The lower arm of a palletizing robot swings between 15° and 110° above level and carries the elbow, 1,150 mm from the shoulder. Measured from the middle plane, a reducer drives it at a face 125 mm to the right (290 mm spigot, twelve M16 screws) with up to 10.9 kN m, and a trunnion with a 100 mm spigot supports it 61 mm to the left. A 100 mm elbow shaft passes through, its flange seated 108 mm to the right. Trunnion and shaft are each held by eight M10 screws on a 132 mm circle. Elbow buffers strike the arm with 137 kN, on its back 215 mm from the elbow and on its front 365 mm from it. The arm carries two buffers of its own, 72 mm long. They meet a 56 mm fixed pin, 240 mm from the shoulder and 47° below level in front, 130 mm to the right, with up to 110 kN. To set the arm's zero while it stands upright, an 8 mm pin enters it from the right, 220 mm from the shoulder and 80° below level behind. Old grease leaves the reducer's face 104 mm from its axis and needs a way out. Two lifting lugs are screwed to the arm's back, each with two M12 screws. Between the joints it may fill 125 mm to the right and 85 mm to the left. 300 a year.

A closed box resists bending and twist with the least iron, and its bosses, horns and thick places come with the casting. Ductile iron is chosen because the buffers' blows should dent it, not crack it.

The box is 180 wide and about 270 deep, with 12 mm walls. Full drive torque stresses it by about 14 MPa. The hardest blow, 137 kN at 365 mm from the elbow, bends it with up to 50 kN m and stresses it by about 66 MPa. Common ductile iron yields at about 250 MPa, so stiffness and castability set the wall.

- **Shoulder:** a 316 boss on the right takes the reducer's spigot and screws; a recessed hub on the left takes the trunnion.
- **Elbow:** seats in both walls hold the shaft, so its bending goes into the arm as a couple and not into the flange screws.
- **Buffer strikes:** solid blocks back the wall at both places, each joined to the right wall by a rib.
- **Horns:** two on the right side carry the arm's own buffers, set for the two ends of its swing.

Inside, posts of 30 and 40 feed the left-hand hubs while the iron freezes. The casting is milled from both sides.

The model, in CadQuery:

```python
"""Lower arm, drawn level. The origin is the shoulder, on the middle plane. The elbow lies toward -x, y points up (to the arm's back once it is raised), and z to the left."""

import math
import cadquery as cq

PITCH = {3: 0.5, 4: 0.7, 5: 0.8, 6: 1, 8: 1.25, 10: 1.5, 12: 1.75, 14: 2, 16: 2, 20: 2.5, 32: 1.5}
CENTRE = [(0, 0)]


class Cut:
    """A round machined feature, from its mouth to its floor along the normal of a plane."""

    def __init__(self, kind, d, mouth, floor, at=CENTRE, plane=cq.Plane.named("XY"), through=False):
        self.kind = kind  # face, recess, seat (bored H7), ream (H7), hole, thread, or a broken outside edge: rim
        self.d = d
        self.mouth = mouth
        self.floor = floor
        self.at = at
        self.plane = plane
        self.through = through


def polar(radius, angle, about=(0, 0)):
    return about[0] + radius * math.cos(math.radians(angle)), about[1] + radius * math.sin(math.radians(angle))


def ring(d, count, first=0, about=(0, 0)):
    return [polar(d / 2, first + 360 * k / count, about) for k in range(count)]


def hub(x, y, radius):
    """An outline wraps round this circle."""
    return x, y, radius, 0


def corner(x, y, radius=0):
    """An outline turns at this point, rounded."""
    return x, y, 0, radius


def oblong(x0, y0, x1, y1, radius=0):
    return [corner(x0, y0, radius), corner(x1, y0, radius), corner(x1, y1, radius), corner(x0, y1, radius)]


def radial(angle):
    """The plane of holes that point at an upright axis: its normal runs outward, and its y is the height."""
    return cq.Plane((0, 0, 0), (*polar(1, angle + 90), 0), (*polar(1, angle), 0))


class Stop:
    """A buffer on a link. A pin meets it at a radius and an angle about the link's axis, going anticlockwise (1) or clockwise (-1)."""

    def __init__(self, radius, angle, way, reach, z, parting, lead=10):
        self.radius = radius
        self.angle = angle
        self.way = way
        self.reach = reach  # from the pin's middle to the buffer's seat
        self.z = z
        self.parting = parting  # where the draft of its horn starts
        self.lead = lead  # degrees from the pin to where the buffer's axis is a tangent

    @property
    def heading(self):
        return self.angle + self.way * self.lead

    def point(self, out, behind):
        along = self.reach + behind - self.radius * math.sin(math.radians(self.lead))
        return polar(along, self.heading + 90 * self.way, polar(out, self.heading))

    def horn(self, corners):
        """Its horn's outline, from corners (out from the link's axis, behind the seat, radius)."""
        return [corner(*self.point(out, behind), radius) for out, behind, radius in corners][::self.way]

    @property
    def seat(self):
        rise, slope = self.z - self.parting, math.tan(math.radians(DRAFT))
        at = self.point(self.radius * math.cos(math.radians(self.lead)), abs(rise) * slope)
        normal = (*polar(1, self.heading - 90 * self.way), math.copysign(slope, rise))
        return cq.Plane((*at, self.z), (*polar(1, self.heading), 0), normal)


LOWER_ARM_L = 1150
LOWER_ARM_LIMITS = (15, 110)  # rise above level
STOP_MARGIN = 0.8  # degrees from the controller's limits to the buffers
ZERO_RISE = 90
DRAFT, BLEND = 1.5, 3
STOCK = 4  # on cast faces that are machined
LEAD = 0.6  # depth of broken edges and of the lead-in at seats
TOOLING_D = 7  # holes by which large pieces are screwed to the machine's table
BUFFER = (45, 72)
BUFFER_STUD = (10, 14)
DRAIN_PLUG = (10, 8)


def buffer_threads(seats):
    return {f"buffer_thread_{n}": Cut("thread", BUFFER_STUD[0], 0, -BUFFER_STUD[1] - 4, plane=seat) for n, seat in enumerate(seats, 1)}


def broken_rim(face, d):
    """Breaks the outer edge that a facing cut leaves on a boss of that diameter."""
    return Cut("rim", d, face.floor, face.floor + math.copysign(LEAD, face.floor - face.mouth), face.at, face.plane)


def broken_rims(cuts, **bosses):
    return {f"{name}_edge": broken_rim(cuts[name], d) for name, d in bosses.items()}


def grease_outlet(d, radius, angle, face, level, rim):
    """Old grease leaves a reducer through its carrier, and the piece on it through a plug in its rim"""
    return dict(outlet_thread=Cut("thread", DRAIN_PLUG[0], rim, rim - DRAIN_PLUG[1] - 4, [(0, level)], radial(angle)),
                outlet_way=Cut("hole", d, rim, radius, [(0, level)], radial(angle)),
                outlet_mouth=Cut("hole", d + 2, face, level + math.copysign(4, level - face), [polar(radius, angle)]))


CARRIER_D = 290
CASE_PILOT_D = 328
CARRIER_BOLTS = [polar(125, group + angle) for group in (0, 120, 240) for angle in (36, 52, 68, 84)]
CARRIER_RECESS = 5
OUTLET_R, OUTLET_ANGLE = 104, 240  # of the ways through the carrier
ARM_FACE = 125  # the reducer's output face, to the right of the middle plane
STOP_R = 240
STOP_ANGLE = 227
STOP_HEAD_D = 56
ZERO_R, ZERO_D, ZERO_ANGLES = 220, 8, {-1: 280, 1: 268}  # a pin through the robot's frame enters the arm here and sets its zero; -1 is the right side
BUFFER_REACH, BUFFER_Z = STOP_HEAD_D / 2 + BUFFER[1], 130
HORN, HORN_TOP = [(135, 0, 7), (259, 0, 7), (246, 34, 8), (80, 72, 7)], 154
HORN_RELIEF_D, HORN_ROOT = CASE_PILOT_D + 16, 128  # it steps back round the reducer's case
ELBOW = [(-LOWER_ARM_L, 0)]
LOWER_ARM = [hub(0, 0, 175), corner(-330, 100, 400), corner(-950, 100, 500), hub(*ELBOW[0], 115), corner(-1030, -170, 250)]
LOWER_ARM_SIDES, LOWER_ARM_PARTING, LOWER_ARM_WALL = (-105, 75), -15, 12
HORN_FOOT = -90
LOWER_ARM_STOPS = [Stop(STOP_R, STOP_ANGLE + rise + way * STOP_MARGIN, way, BUFFER_REACH, -BUFFER_Z, HORN_FOOT) for rise, way in zip(LOWER_ARM_LIMITS, (-1, 1))]
ELBOW_STRIKES = [(215, 100), (365, -171)]  # from the elbow
ANVIL, ANVIL_FOOT = oblong(-50, -32, 50, 5, 10), -15  # about each of these places, with y out of the wall
ANVIL_RIB = oblong(-45, -38, 45, 5, 10)
ELBOW_POSTS, ELBOW_POST_D = ring(138, 2, 90, ELBOW[0]), 30
SHOULDER_POST_R, SHOULDER_POST_D, SHOULDER_POST_COUNT = 118, 40, 3
SHOULDER_POST_FOOT = [hub(x, 0, SHOULDER_POST_D / 2 + 6) for x in (60, SHOULDER_POST_R)]
SHAFT_FACE, ELBOW_LEFT_FACE = -108, 78
REDUCER_BOSS_D, SHAFT_BOSS_D = 316, 164
SHAFT_BOLTS = ring(132, 8, 22.5)
TRUNNION_SEAT = 61
TRUNNION_ROOT = 40
LIFTING_LUGS, LIFTING_LUG_Z = (-440, -770), 25
LUG_SCREWS, LUG_SCREW_SEAT = [(x + step, LIFTING_LUG_Z) for x in LIFTING_LUGS for step in (-20, 20)], 97  # they blank the threads for the lifting lugs
LUG_FLAT_L, LUG_FLAT_W, DISC_CUTTER_D = 60, 22, 63  # each pair bears on a flat that a disc cutter mills
LUG_PAD_Y = 82
LUG_PAD = oblong(-36, LUG_PAD_Y, 36, 105, 6)  # thickens the wall behind each pair
LOWER_ARM_CUTS = dict(
    tooling_holes=Cut("hole", TOOLING_D, *LOWER_ARM_SIDES, [(-170, 90), (-245, -70), (-1050, -60)], through=True),
    reducer_face=Cut("face", 330, -ARM_FACE - CARRIER_RECESS - STOCK, -ARM_FACE - CARRIER_RECESS),
    shaft_face=Cut("face", 176, SHAFT_FACE - STOCK, SHAFT_FACE, ELBOW),
    carrier_seat=Cut("seat", CARRIER_D, -ARM_FACE - CARRIER_RECESS, -ARM_FACE),
    shaft_seat=Cut("seat", 100, SHAFT_FACE, -70, ELBOW, through=True),
    carrier_threads=Cut("thread", 16, -ARM_FACE, -88, CARRIER_BOLTS, through=True),
    shaft_threads=Cut("thread", 10, SHAFT_FACE, SHAFT_FACE + 22, [(x - LOWER_ARM_L, y) for x, y in SHAFT_BOLTS]),
    left_face=Cut("face", 176, ELBOW_LEFT_FACE + STOCK, ELBOW_LEFT_FACE, ELBOW),
    left_relief=Cut("recess", 115, ELBOW_LEFT_FACE, 66, ELBOW),
    left_seat=Cut("seat", 100, 66, 40, ELBOW, through=True),
    trunnion_face=Cut("recess", 159, LOWER_ARM_SIDES[1], TRUNNION_SEAT),
    trunnion_seat=Cut("seat", 100, TRUNNION_SEAT, TRUNNION_ROOT, through=True),
    trunnion_threads=Cut("thread", 10, TRUNNION_SEAT, TRUNNION_ROOT, SHAFT_BOLTS, through=True),
    lifting_threads=Cut("thread", 12, -LUG_SCREW_SEAT, -LUG_PAD_Y, LUG_SCREWS, cq.Plane.named("XZ"), through=True),
    zero_hole=Cut("ream", ZERO_D, -HORN_TOP, 16 - HORN_TOP, [polar(ZERO_R, ZERO_ANGLES[-1] + ZERO_RISE)]),
    **buffer_threads(stop.seat for stop in LOWER_ARM_STOPS),
    **grease_outlet(6, OUTLET_R, OUTLET_ANGLE, -ARM_FACE, -115, 159),
)
LOWER_ARM_CUTS |= broken_rims(LOWER_ARM_CUTS, reducer_face=REDUCER_BOSS_D, shaft_face=SHAFT_BOSS_D, left_face=SHAFT_BOSS_D)


def arcs(nodes, inset=0):
    """The arcs of an anticlockwise outline: centre, radius (negative where hollow), heading in, turn. Straights join them."""
    headings = [math.degrees(math.atan2(b[1] - a[1], b[0] - a[0]) + math.asin((a[2] - b[2]) / math.dist(a[:2], b[:2]))) for a, b in zip(nodes, nodes[1:] + nodes[:1])]
    found = []
    for k, (x, y, radius, rounding) in enumerate(nodes):
        heading, centre = headings[k - 1], (x, y)
        turn = (headings[k] - heading) % 360
        if not radius:
            turn = (turn + 180) % 360 - 180
            radius = math.copysign(rounding, turn)
            centre = polar(radius, heading + 90, polar(-radius * math.tan(math.radians(turn / 2)), heading, centre))
        found.append((centre, radius - inset, heading, turn))
    return found


def outline(workplane, nodes, inset=0):
    """Draws an outline of hubs and corners on a workplane."""
    points = [[polar(radius, heading - 90 + turn * share, centre) for share in (0, 0.5, 1)] for centre, radius, heading, turn in arcs(nodes, inset)]
    path = workplane.moveTo(*points[0][0])
    for (start, middle, end), following in zip(points, points[1:] + points[:1]):
        if math.dist(start, end) > 1e-4:
            path = path.threePointArc(middle, end)
        if math.dist(end, following[0]) > 1e-4:
            path = path.lineTo(*following[0])
    return path.close()


def drafted(nodes, low, parting, high, edge, inset=0):
    """An outline drawn both ways from a parting plane, with draft and rounded edges."""

    def half(height):
        return outline(cq.Workplane("XY"), nodes, inset).extrude(height - inset, taper=DRAFT).faces(">Z").edges().fillet(edge)

    if low == parting:
        body = half(high - parting)
    elif high == parting:
        body = half(parting - low).mirror("XY")
    else:
        body = half(high - parting).union(half(parting - low).mirror("XY"))
    return body.translate((0, 0, parting))


def spun(points, at=CENTRE, plane=cq.Plane.named("XY")):
    """A section of (radius, z) points or corners, revolved."""
    nodes = [p if len(p) == 4 else corner(*p) for p in points]
    solid = outline(cq.Workplane("XZ"), nodes).revolve(360, (0, 0, 0), (0, 1, 0)).val()
    return cq.Workplane(plane).pushPoints(at).eachpoint(lambda loc: solid.moved(loc), True)


def boss(d, root, top, at=CENTRE, on=None):
    """A round cast boss, d across at its top, with draft, blended into the face that it stands on."""
    face = root if on is None else on
    r = d / 2 + abs(top - face) * math.tan(math.radians(DRAFT))
    foot = [(r, root)] if on is None else [(r + BLEND + 0.5, root), (r + BLEND, on), corner(r, on, BLEND)]
    return spun([(0, root), *foot, (d / 2, top), (0, top)], at)


def machine(piece, cuts):
    """Takes machined features out of the piece. Threads are plain, with the tap drill running on."""
    for c in cuts.values():
        r, down = c.d / 2, math.copysign(1, c.floor - c.mouth)
        wall = [(r, c.mouth), (r, c.floor)]
        if c.kind == "rim":
            piece = piece.cut(spun([(r - LEAD, c.mouth), (r + LEAD, c.mouth), (r + LEAD, c.floor + down * LEAD)], c.at, c.plane))
            continue
        if c.kind in ("seat", "ream"):
            wall = [(r + LEAD, c.mouth), (r, c.mouth + down * LEAD), (r, c.floor)]
        elif c.kind == "thread" and not c.through:
            core = r - PITCH[c.d] / 2
            wall += [(core, c.floor), (core, c.floor + down * 3 * PITCH[c.d])]
        point = 0.3 * c.d if c.kind in ("hole", "ream") and not c.through else 0  # the drill's
        piece = piece.cut(spun([(0, c.mouth), *wall, (0, wall[-1][1] + down * point)], c.at, c.plane))
    return piece


def shoulder_horn(stop):
    horn = drafted(stop.horn(HORN), -HORN_TOP, stop.parting, stop.parting, 4)
    return horn.cut(boss(HORN_RELIEF_D, -HORN_TOP - 1, -HORN_ROOT))


def lower_arm_skin():
    right, left = LOWER_ARM_SIDES
    skin = (
        drafted(LOWER_ARM, right, LOWER_ARM_PARTING, left, 18)
        .union(boss(REDUCER_BOSS_D, right + 15, -ARM_FACE - CARRIER_RECESS - STOCK))
        .union(boss(SHAFT_BOSS_D, right + 5, SHAFT_FACE - STOCK, ELBOW, on=right))
        .union(boss(SHAFT_BOSS_D, left - 5, ELBOW_LEFT_FACE + STOCK, ELBOW, on=left))
    )
    for stop in LOWER_ARM_STOPS:
        skin = skin.union(shoulder_horn(stop))
    return skin


def lower_arm_room():
    right, left = LOWER_ARM_SIDES
    room = (
        drafted(LOWER_ARM, right, LOWER_ARM_PARTING, left, 8, inset=LOWER_ARM_WALL)
        .cut(boss(290, right, LOWER_ARM_CUTS["carrier_threads"].floor))
        .cut(boss(160, right, LOWER_ARM_CUTS["shaft_seat"].floor, ELBOW))
        .cut(boss(140, left, LOWER_ARM_CUTS["left_seat"].floor, ELBOW))
        .cut(boss(186, left, TRUNNION_ROOT))
    )
    for side in LOWER_ARM_SIDES:
        room = room.cut(boss(ELBOW_POST_D, side, LOWER_ARM_PARTING, ELBOW_POSTS))
        room = room.cut(boss(SHOULDER_POST_D, side, LOWER_ARM_PARTING, ring(2 * SHOULDER_POST_R, SHOULDER_POST_COUNT)))
    foot = drafted(SHOULDER_POST_FOOT, TRUNNION_ROOT + 1, left, left, 3)
    for k in range(SHOULDER_POST_COUNT):
        room = room.cut(foot.rotate((0, 0, 0), (0, 0, 1), 360 * k / SHOULDER_POST_COUNT))
    for block in (drafted(ANVIL, ANVIL_FOOT, left, left, 4), drafted(ANVIL_RIB, right, right, ANVIL_FOOT + 6, 4)):
        for x, y in ELBOW_STRIKES:
            room = room.cut(block.rotate((0, 0, 0), (0, 0, 1), 180 if y < 0 else 0).translate((x - LOWER_ARM_L, y, 0)))
    pad = drafted(LUG_PAD, 8, left, left, 3)
    for x in LIFTING_LUGS:
        room = room.cut(pad.translate((x, 0, 0)))
    for d, end in ((180, right - 80), (86, left + 60)):
        room = room.union(boss(d, LOWER_ARM_PARTING, end))
        room = room.union(boss(86, LOWER_ARM_PARTING, end, ELBOW))
    return room


lug_flats = (
    cq.Workplane("XY", origin=(0, 0, LIFTING_LUG_Z - LUG_FLAT_W / 2))
    .pushPoints([(x, LUG_SCREW_SEAT + DISC_CUTTER_D / 2) for x in LIFTING_LUGS])
    .slot2D(LUG_FLAT_L + DISC_CUTTER_D, DISC_CUTTER_D)
    .extrude(LUG_FLAT_W)
)

result = machine(lower_arm_skin().cut(lower_arm_room()).cut(lug_flats), LOWER_ARM_CUTS)
```
